The landing skids of a spraying drone are 20 mm tubes whose axes run level, 17 mm above the ground. This part closes each of the four skid ends and is what the aircraft stands on, with about 165 N on each when full. It must go on by hand and stay on when the skid drags through stubble; the next fitting on the skid begins 124 mm from the tube's end. Mud, pesticide and sunlight are constant, and 12,000 pieces are needed a year.

Standing height fixes the diameter: 34 mm puts the ground 17 mm below the skid's axis. EPDM takes sun, water and most spray, and cushions the landing.

The bore is 19.4 mm on a 20 mm tube, so the rubber grips by its own stretch along 39 mm and needs no screw. A short flare to 21 mm at the mouth starts it on the tube.

Only the end has to carry, so the 7.3 mm wall there tapers to about 2.8 mm along the skid. The taper also lets stubble slide past when the aircraft drifts. A 5 mm end wall keeps the tube's sawn edge from cutting through. The widest place lies near the closed end, where the mould parts, and the piece strips off its core.

The part in FreeCAD (millimetres):

```python
"""Foot. z = 0 is the skid's end."""

import FreeCAD as App
import Part
from FreeCAD import Vector

SKID_D = 20
FOOT_D = 34
FOOT_L = 45


def turned(profile):
    """Revolves a profile of (diameter, place along the axis) about Z."""
    points = [Vector(d / 2, 0, h) for d, h in profile]
    half = Part.Face(Part.makePolygon(points + points[:1]))
    return half.revolve(Vector(0, 0, 0), Vector(0, 0, 1), 360)


foot = turned([(0, 5), (FOOT_D - 3, 5), (FOOT_D, 3.5), (FOOT_D, -3), (SKID_D + 5, 12 - FOOT_L), (SKID_D + 4, 5 - FOOT_L), (SKID_D + 1, 5 - FOOT_L), (SKID_D - 0.6, 6 - FOOT_L), (SKID_D - 0.6, 0), (0, 0)])

result = foot
Part.show(result)
```
